Two of these pieces hold the servo that swings a rover's probe arm, one on each side. A third carries a distance sensor. Sizes are in mm from the corner hole.
- Arm mount: a pin from the servo at (8, 0), a pin to the frame at (0, 8), and a cross-shaped axle at (24, 0), which must be gripped and kept from turning.
- Sensor mount: pins at (8, 0) and (16, 0), and axles that pass freely at (0, 0) and (0, 8).
- Pins: 4.8 across, with a 5.8 collar sunk 0.7 into one face and a 5.6 lip that hooks 7.0 from that face, from either side.
- Axle: 4.8 over its ribs, which are 1.8 thick.
- Layers of the frame lie 8 apart.
- If the lowered probe is caught while the arm stalls at 0.4 N m, the axle at (24, 0) pushes with up to 30 N.
- Yearly need: 30,000.

The two mounts share one grid, so one piece of four by two holes serves both, and 30,000 a year justify a single mould. It is moulded in ABS and parted at mid-thickness.

Four holes are round, 4.9 mm, with counterbores 6.0 mm wide and 0.8 mm deep in both faces for the pins' collars and lips. An axle also slides through them. The hole at (24, 0) is a cross, 0.08 mm tighter than the axle over its ribs, with a lead-in at both mouths. It grips the axle without a further piece.

Thickness is 7.8 mm, to fit the 8 mm layers, and width 7.4 mm. The stalled arm bends the long leg at the servo's pin by 30 N × 16 mm = 480 N mm. With 47 mm³ at the hole, that is about 10 MPa, well below what ABS bears. Shallow pockets between the holes keep the walls even.

CAD program (FreeCAD, mm):

```python
"""Short L beam."""

import math

import FreeCAD as App
import Part
from FreeCAD import Vector

M = 8  # hole pitch
BEAM_W, BEAM_T = 7.4, 7.8
HOLE, SINK, SINK_DEPTH = 4.9, 6.0, 0.8  # pin hole and its counterbores
POCKET_RING, POCKET_WALL, POCKET_DEPTH = 7.0, 1.05, 1.8  # core-outs between the holes
AXLE_D, AXLE_RIB, AXLE_GRIP = 4.8, 1.8, 0.08  # a cross hole is this much tighter than the axle
DRAFT = 0.75
SLOPE = math.tan(math.radians(DRAFT))

ORIGIN, Z_AXIS = Vector(0, 0, 0), Vector(0, 0, 1)


def both_sides(shape):
    """The shape and its mirror image below the parting line."""
    return [shape, shape.mirror(ORIGIN, Z_AXIS)]


def cross(span, rib, z, r=0.0):
    """The outline of a cross, its inner corners rounded by r."""
    w = rib / 2
    m = w + r * (1 - math.sqrt(0.5))
    edges = []
    for c, s in ((1, 0), (0, 1), (-1, 0), (0, -1)):
        a, b, start, middle, end, tip = [
            Vector(c * x - s * y, s * x + c * y, z)
            for x, y in ((span, -w), (span, w), (w + r, w), (m, m), (w, w + r), (w, span))
        ]
        edges += [Part.LineSegment(a, b).toShape(), Part.LineSegment(b, start).toShape()]
        if r:
            edges.append(Part.Arc(start, middle, end).toShape())
        edges.append(Part.LineSegment(end, tip).toShape())
    return Part.Wire(edges)


def pin_hole(length=BEAM_T):
    """Cutter for a pin hole with both counterbores."""
    r, s, end = HOLE / 2, SINK / 2, length / 2
    half = [(r + (end - SINK_DEPTH) * SLOPE, end - SINK_DEPTH), (s, end - SINK_DEPTH), (s + SLOPE, end + 0.1), (0, end + 0.1)]
    profile = [*[(x, -z) for x, z in half[::-1]], (r, 0), *half]
    points = [Vector(x, 0, z) for x, z in profile]
    return Part.Face(Part.makePolygon(points + points[:1])).revolve(ORIGIN, Z_AXIS, 360)


def cross_hole(length=BEAM_T):
    """Cutters for a cross hole that grips an axle's ribs, with a lead-in at both mouths."""
    end, land, flare = length / 2, min(2.8, length / 2 - 0.8), 0.14
    span = AXLE_D - AXLE_GRIP
    grip = Part.Face(cross(span, AXLE_RIB + 0.02, -land)).extrude(Vector(0, 0, 2 * land))
    grip = grip.common(Part.makeCylinder(span / 2, 2 * land, Vector(0, 0, -land))).removeSplitter()

    span, rib = AXLE_D + 2 * flare, AXLE_RIB + 2 * flare
    depth = end + 0.1 - land
    cone = Part.makeCone(span / 2 - 0.8 * flare, span / 2, depth, Vector(0, 0, land))

    def mouth(top, rounded):
        sections = []
        for z in (land, top):
            inset = 0.8 * flare * (end + 0.1 - z) / depth
            sections.append(cross(span - 2 * inset, rib - 2 * inset, z, inset if rounded else 0.0))
        return Part.makeLoft(sections, True, True).common(cone).removeSplitter()

    # the inner corners of the lower mouth are rounded, from nothing at its rim
    upper = mouth(end + 0.1, False)
    lower = mouth(end + 0.05, True).mirror(ORIGIN, Z_AXIS)
    return [grip, upper, lower]


def beam_outline(r, z):
    """The L around both legs, r to each side of the hole centres."""
    x, y, q = 3 * M, M, r * math.sqrt(0.5)

    def line(a, b):
        return Part.LineSegment(Vector(*a, z), Vector(*b, z)).toShape()

    def arc(a, b, c):
        return Part.Arc(Vector(*a, z), Vector(*b, z), Vector(*c, z)).toShape()

    return Part.Wire([
        line((0, -r), (x, -r)),
        arc((x, -r), (x + r, 0), (x, r)),
        line((x, r), (r, r)),
        line((r, r), (r, y)),
        arc((r, y), (0, y + r), (-r, y)),
        line((-r, y), (-r, 0)),
        arc((-r, 0), (-q, -q), (0, -r)),
    ])


def core_outs(holes):
    """The pockets between a beam's holes."""
    top, floor = BEAM_T / 2, BEAM_T / 2 - POCKET_DEPTH
    r, ring, inset = BEAM_W / 2 - POCKET_WALL, POCKET_RING / 2, POCKET_DEPTH * SLOPE
    pockets = Part.makeLoft([beam_outline(r - inset, floor), beam_outline(r, top)], True, True)
    for x, y in holes:
        pockets = pockets.cut(Part.makeCone(ring + inset, ring, POCKET_DEPTH, Vector(x, y, floor)))
    return pockets


def make_short_l_beam():
    """2 x 4 holes, a cross hole at the end of the long leg."""
    pins = [(0, 0), (M, 0), (2 * M, 0), (0, M)]
    keyed = (3 * M, 0)

    r, top = BEAM_W / 2, BEAM_T / 2
    upper, lower = both_sides(Part.makeLoft([beam_outline(r, 0), beam_outline(r - top * SLOPE, top)], True, True))
    part = upper.fuse(lower).removeSplitter()

    for pockets in both_sides(core_outs(pins + [keyed])):
        part = part.cut(pockets)
    hole = pin_hole()
    for x, y in pins:
        part = part.cut(hole.translated(Vector(x, y, 0)))
    for cutter in cross_hole():
        part = part.cut(cutter.translated(Vector(*keyed, 0)))
    return part


result = make_short_l_beam()
Part.show(result)
```
